Plastic pellets fall from a sheet-metal hopper into an extruder's feed throat. This part is the hopper's foot.

The throat's axis is the datum.
- Below: a machined flat, 156 mm across and 200 mm along the extruder, with an 80 mm round throat.
- The flat has four M10 threads on a 110 x 150 mm rectangle, the longer side along the extruder.
- Above: the hopper's square stainless throat, 100 mm outside with a 2 mm wall, is welded on.
- Hopper, pellets and loader weigh up to 120 kg.
- Food-grade pellets touch it; it must not rust or shed paint.
- The hopper comes off for cleaning with ordinary spanners.
- 160 a year.

Paint would chip into the pellets, so the flange is 304, like the hopper welded to it, and passivated after welding.

A plate of 150 x 190 mm stays inside the machined flat on all sides and leaves 20 mm from each screw's centre to the edges. At 10 mm it is far stiffer than the 2 mm throat, so it stays flat enough to seat under the hopper's weight.

The four 11 mm holes match the M10 threads. They lie 25 mm beyond the throat's wall along the extruder, which leaves about 16 mm beside a hexagon head for the weld.

The central hole is 80 mm, the same as the feed throat, so no edge sticks out into the flow below. The square throat above is 96 mm wide inside, so a ledge at least 8 mm wide runs round the hole, where some pellets stay at a material change.

Outline and centre hole are cut from plate, and the screw holes drilled.

The model, in build123d:

```python
"""Hopper flange."""

from build123d import *

def grid(du, dv, nu=2, nv=2, at=(0, 0)):
    return [(at[0] + (i - (nu - 1) / 2) * du, at[1] + (j - (nv - 1) / 2) * dv) for i in range(nu) for j in range(nv)]


UP = (0, 0, 1)
RIGHT = (1, 0, 0)
FAR = (0, 1, 0)
CLEAR = {5: 5.5, 6: 6.6, 8: 9, 10: 11, 12: 13.5, 14: 16, 16: 17.5, 20: 22, 24: 26, 30: 33, 36: 39}
THROAT_D = 80
THROAT_BOLTS = (110, 150)
CUT = Mode.SUBTRACT
CENTRE = ((0, 0),)


def across(axis, at):
    """The sketch plane square to an axis. Its coordinates are (y, z) for X, (x, z) for Y and (x, y) for Z."""
    return {"X": Plane.YZ.offset(at), "Y": Plane.XZ.offset(-at), "Z": Plane.XY.offset(at)}[axis]


def push(sketch, start, end, axis, mode):
    extrude(sketch, amount=end - start, dir={"X": RIGHT, "Y": FAR, "Z": UP}[axis], mode=mode)


def block(x, y, z, mode=Mode.ADD):
    """A box; each size is (from, to), or a width about 0."""
    spans = [sorted(s) if isinstance(s, tuple) else (-s / 2, s / 2) for s in (x, y, z)]
    with Locations(tuple((a + b) / 2 for a, b in spans)):
        Box(*(b - a for a, b in spans), mode=mode)


def rod(d, start, end, at=CENTRE, axis="Z", mode=Mode.ADD):
    with BuildSketch(across(axis, start)) as rounds:
        with Locations(*at):
            Circle(d / 2)
    push(rounds.sketch, start, end, axis, mode)


def bore(d, start, end, at=CENTRE, axis="Z"):
    rod(d, start, end, at, axis, CUT)


def flat(x, y, z, *holes, axis="Z"):
    """A rectangular plate with through holes along an axis, each group as (diameter, places)."""
    with BuildPart() as part:
        block(x, y, z)
        reach = (x, y, z)["XYZ".index(axis)]
        for d, places in holes:
            bore(d, *(reach if isinstance(reach, tuple) else (-reach / 2, reach / 2)), places, axis)
    return part.part


result = flat(150, 190, (0, 10), (THROAT_D, CENTRE), (CLEAR[10], grid(*THROAT_BOLTS)))
```
